Grass must reach the blade of a robotic mower from the front, but feet and stones must be kept off. Design the guard that hangs round the blade and moves with it. 20,000 a year.

Datum: the blade's axis, z = 0 at the underside of its tips.

- Blade: 140 mm radius; tips 2 mm thick, rising by 4 mm at speed.
- Disc over the blade: top at z = 17 out to a radius of 52 mm, falling to 7.6 at 80 mm, then flat to 128 mm.
- Mounting: the underside of the motor's cup at z = 37, flat out to a radius of 42 mm, with pilot holes for three 4.2 mm screws on a 38.5 mm radius, at 90, 210 and 330 degrees. The front is at 270 degrees. Screw heads within a radius of 27.3 mm must stay clear.
- Chassis, at the highest setting: ceiling at z = 28 from 69 mm radius outward, wall at 154 mm.

A stone may strike the front at 0.45 m/s. Expect wet clippings.

The guard is knocked often and must not splinter, so I mould it in PP, with walls of 2.5 mm. A hub seats under the cup at z = 37, with a 58 mm hole that clears the screw heads. The roof of the guard is at z = 25, 3 mm below the chassis.

The outer wall hangs to z = -3, below the blade. Its inner face is at about 145 mm, 5 mm outside the tips.

At the front, nine gaps let grass in. They are about 19 mm wide at the foot and 13 mm at the top, and this taper lets the core form them. A plain tooth between two gaps could be bent into the blade. Each of the eight teeth therefore has a fin outside, out to 152 mm, and a rib inside that runs back almost to the hub.

The ribs step over the disc with at least 3 mm of room. Over the tips they are at z = 11, 9 mm above the blade at rest and 5 mm at speed.

The part in build123d (millimetres):

```python
"""Blade guard. Each tooth has a fin in front and a rib behind, so that a stone can't press it into the blade."""

import math
from build123d import *

def polar(radius, degrees, centre=(0, 0)):
    return centre[0] + radius * math.cos(math.radians(degrees)), centre[1] + radius * math.sin(math.radians(degrees))


def oblong(x0, x1, y0, y1, radius=0):
    return [(x0, y0, radius), (x1, y0, radius), (x1, y1, radius), (x0, y1, radius)]


WALL = 3  # from GUARD_R out to the outer face at the wall's foot; the wall itself is 2.5 thick
SHELL_CLEAR = 4.6
CUP_FLOOR = 37
GUARD_SCREWS = [polar(38.5, a) for a in (90, 210, 330)]
GUARD_R, GUARD_TOP = 145, 25
GUARD_GAPS, GUARD_GAP, GUARD_FIN = range(-150, -29, 15), 20, 152
GUARD_RIB = [(56, 19.5), (80, 12.5), (131, 11)]  # its lower edge, over disc and blade


def grown(points, grow):
    """The corners (x, y) of an anticlockwise outline, moved outward."""
    spots, out = [Vector(p[0], p[1]) for p in points], []
    for a, p, b in zip(spots[-1:] + spots, spots, spots[1:] + spots[:1]):
        m, n = ((v - u).normalized().cross(Vector(0, 0, 1)) for u, v in ((a, p), (p, b)))
        q = p + (m + n) * (grow / (1 + m.dot(n)))
        out.append((q.X, q.Y))
    return out


def outline(points, z=0, grow=0):
    """A closed outline through corners (x, y, radius), anticlockwise."""
    spots, corners = [Vector(x, y, z) for x, y in grown(points, grow)], []
    for a, p, b, given in zip(spots[-1:] + spots, spots, spots[1:] + spots[:1], points):
        u, v = (a - p).normalized(), (b - p).normalized()
        if len(given) < 3 or not given[2]:
            corners.append((p,))
            continue
        radius, half = max(given[2] + math.copysign(1, v.cross(u).Z) * grow, 0.4), math.acos(u.dot(v)) / 2
        corners.append((p + u * (radius / math.tan(half)), p + (u + v).normalized() * (radius / math.sin(half) - radius), p + v * (radius / math.tan(half))))
    edges = []
    for corner, following in zip(corners, corners[1:] + corners[:1]):
        edges += [Edge.make_three_point_arc(*corner)] if len(corner) > 1 else []
        edges.append(Edge.make_line(corner[-1], following[0]))
    return Wire(edges)


def prism(points, z0, z1, grow=0, draft=0, on=Plane.XY):
    """An outline from z0 to z1; it narrows by the draft on its way from z0."""
    if not draft:
        return on * Solid.extrude(Face(outline(points, z0, grow)), (0, 0, z1 - z0))
    return on * Solid.make_loft([outline(points, z0, grow), outline(points, z1, grow - draft * abs(z1 - z0))], ruled=True)


def turned(profile, at=(0, 0), on=Plane.XY):
    """A profile (radius, z), or (radius, z, rounding), turned about an upright axis."""
    face = Face(Plane.XZ * outline(profile) if any(p[2:] for p in profile) else Wire.make_polygon([(r, 0, z) for r, z in profile]))
    return on * Solid.revolve(face, 360, Axis.Z).translate((at[0], at[1], 0))


def peg(d, z0, z1, at=(0, 0), draft=0, on=Plane.XY):
    """A round of diameter d at z0, which narrows by the draft on its way to z1."""
    return turned([(0, z0), (d / 2, z0), (d / 2 - draft * abs(z1 - z0), z1), (0, z1)], at, on)


def rib(a, b, z0, z1, thick=2, draft=0.012):
    """A rib from a to b, rooted at z0."""
    along = (Vector(*b) - Vector(*a))
    frame = Plane((*a, 0), x_dir=along, z_dir=(0, 0, 1))
    return prism(oblong(0, along.length, -thick / 2, thick / 2), z0, z1, 0, draft, frame)


def one(shapes):
    """The largest solid that a boolean leaves."""
    return max(Compound(shapes).solids() if isinstance(shapes, list) else shapes.solids(), key=lambda s: s.volume)


def common(shape, tool):
    return one(shape.intersect(tool))


def guard_body(inset=0):
    return turned([(0, -3 - inset), (GUARD_R + WALL - inset, -3 - inset), (GUARD_R + WALL - 0.6 - inset, GUARD_TOP - 4 - inset * 0.4), (GUARD_R - 1.6 - inset * 0.4, GUARD_TOP - inset), (52.1 - inset, GUARD_TOP - inset), (51.9 - inset, CUP_FLOOR - inset), (0, CUP_FLOOR - inset)])


def guard_gaps(grow=0):
    """The grass comes in between the teeth of the wall's front."""
    return [prism(oblong(130, 160, -GUARD_GAP / 2, GUARD_GAP / 2), -5, GUARD_TOP - 8 + grow, grow, 0.15).rotate(Axis.Z, a) for a in GUARD_GAPS]


teeth = [a + GUARD_GAPS.step / 2 for a in GUARD_GAPS[:-1]]
fin = common(rib((GUARD_R + 1, 0), (GUARD_FIN + 1, 0), -3, GUARD_TOP, 2.8), prism([(GUARD_R + 1, -3), (GUARD_FIN, -3), (GUARD_FIN - 0.4, 8), (GUARD_R + 1, GUARD_TOP - 5)], -3, 3, on=Plane.XZ))
edge = [*GUARD_RIB, (GUARD_R + 1.5, GUARD_RIB[-1][1]), (GUARD_R + 1, GUARD_TOP - 4.5), (GUARD_R - 3, GUARD_TOP - 1), (GUARD_RIB[0][0] - 1, GUARD_TOP - 1)]
brace = common(rib((50, 0), (GUARD_FIN, 0), GUARD_TOP, 0, 2.4), prism(edge, -3, 3, on=Plane.XZ))
with BuildPart() as guard:
    add(guard_body())
    add(guard_body(2.5), mode=Mode.SUBTRACT)
    add(guard_gaps() + [peg(58, 30, 40)] + [peg(SHELL_CLEAR, 30, 40, at) for at in GUARD_SCREWS], mode=Mode.SUBTRACT)
    add([web.rotate(Axis.Z, a) for web in (fin, brace) for a in teeth])

result = guard.part
```
